- The plate between a palletizer's upright column and the guide blocks on which it travels.
- Datum: plate middle; x toward the arm, y along the travel.
- Below: four guide blocks at x ±152, y ±211, each 60 wide, 97.4 long over its caps, with four M8 threads on a 40 mm square. They need one flat plane, and the blocks at +x a fixed line.
- Above: the column's 6 mm walls, welded on, x -138 to 115 and y ±180.
- Above: two rubber stops for the arm at x 155, y ±82, with M10 studs.
- Above: two M6 blanking screws at x -110 and -10, y -234.
- On the edge at x -195: the belt's bracket. It brings 3 kN along y, about 150 mm lower, and 15 kN at an end stop, about 100 mm lower.
- Load: up to 10 kN on each block at +x at full drive force.
- A cable chain passes at x -223.
- 60 a year.

Welding the column on will warp any plate, so flatness has to come last. The saddle is laser-cut from S235 and welded to the column, and only then are two 84 mm wide tracks milled for the blocks. The cut takes 1 mm and leaves 19; the skin between the tracks stays as it is.

At 390 x 520 mm the plate just covers the blocks with their caps. The blocks at +x stand 48 mm outside the column's front wall. There 10 kN bends a strip 100 mm wide with 480 N m, or 80 MPa. End-stop hits are to be tested.

The thickness also serves the belt's bracket. Five M10 threads enter the edge at x -195, with 4.5 mm of steel above and below each.

Two 8 mm dowels locate the blocks at +x. The other two find their own line, so the rails cannot fight each other. Four 9 mm holes drain the column.

CAD program (FreeCAD, mm):

```python
"""Saddle. z = 0 is its milled underside, on the guide blocks."""

import FreeCAD as App
import Part
from FreeCAD import Vector

X = Vector(1, 0, 0)
Z = Vector(0, 0, 1)


def corners(a, b):
    """Four points, a and b to each side of 0."""
    return [(i * a, j * b) for i in (-1, 1) for j in (-1, 1)]


def row(pitch, count):
    """Evenly spaced places, centred on 0."""
    return [pitch * (k - (count - 1) / 2) for k in range(count)]


PITCH = {4: 0.7, 5: 0.8, 6: 1, 8: 1.25, 10: 1.5, 12: 1.75, 16: 2}  # ISO 261, coarse
CLEAR = {4: 4.5, 5: 5.5, 6: 6.6, 8: 9, 10: 11, 12: 13.5, 16: 17.5}  # ISO 273, medium
DOWEL_D = 8
RAIL_30 = {"block_w": 60, "holes": corners(20, 20)}
LIFT_BUFFER = {"screw": 10}
BEAM_W = 360
WALL_T = 8
INSIDE_W = BEAM_W - 2 * WALL_T
TRAVEL_SEAT_W = 40
TRAVEL_RAIL_X = (INSIDE_W - TRAVEL_SEAT_W) / 2
SADDLE_W = 390
SADDLE_L = 520
SADDLE_T = 19
SKIM, TRACK_W, SADDLE_DRAINS = 1, 84, corners(50, 130)  # tracks for the guide blocks are milled after welding
TRAVEL_BLOCKS = corners(TRAVEL_RAIL_X, 211)
SADDLE_DATUMS = [(x - (RAIL_30["block_w"] + DOWEL_D) / 2, y) for x, y in TRAVEL_BLOCKS if x > 0]  # the blocks of one rail are pushed against two dowels; the other two find their own place
SADDLE_PLUGS = [(-110, -234), (-10, -234)]
TOW_SCREWS = row(75, 5)
LIFT_BUFFERS = [(155, y) for y in row(164, 2)]


def block_holes(rail, blocks):
    return [(x + u, y + v) for x, y in blocks for u, v in rail["holes"]]


def drill(points, d):
    """Holes right through, along z."""
    return [Part.makeCylinder(d / 2, 1000, Vector(x, y, -500), Z) for x, y in points]


def bore(points, way, d, depth):
    """Holes from each point along way."""
    return [Part.makeCylinder(d / 2, depth, p, way) for p in points]


def tap(points, way, d, depth):
    """Blind threads; the core hole goes three pitches further."""
    return bore(points, way, d - PITCH[d], depth + 3 * PITCH[d]) + bore(points, way, d, depth)


def between_tracks(w, long):
    """What stays of a plate's skin between the two tracks that are milled for its guide blocks."""
    skin_w = w - 2 * TRACK_W
    return Part.makeBox(skin_w, long, SKIM, Vector(-skin_w / 2, -long / 2, -SKIM))


def make_saddle():
    plate = Part.makeBox(SADDLE_W, SADDLE_L, SADDLE_T, Vector(-SADDLE_W / 2, -SADDLE_L / 2, 0))
    upright = [e for e in plate.Edges if e.BoundBox.ZLength > SADDLE_T / 2]
    plate = plate.makeFillet(8, upright)
    saddle = plate.fuse(between_tracks(SADDLE_W, SADDLE_L)).removeSplitter()

    holes = drill(block_holes(RAIL_30, TRAVEL_BLOCKS) + SADDLE_DRAINS, CLEAR[8])
    holes += drill(LIFT_BUFFERS, LIFT_BUFFER["screw"])
    holes += drill(SADDLE_DATUMS, DOWEL_D)
    holes += drill(SADDLE_PLUGS, 6)
    for hole in holes:
        saddle = saddle.cut(hole)
    for hole in tap([Vector(-SADDLE_W / 2, y, SADDLE_T / 2) for y in TOW_SCREWS], X, 10, 24):
        saddle = saddle.cut(hole)
    return saddle.removeSplitter()


result = make_saddle()
Part.show(result)
```
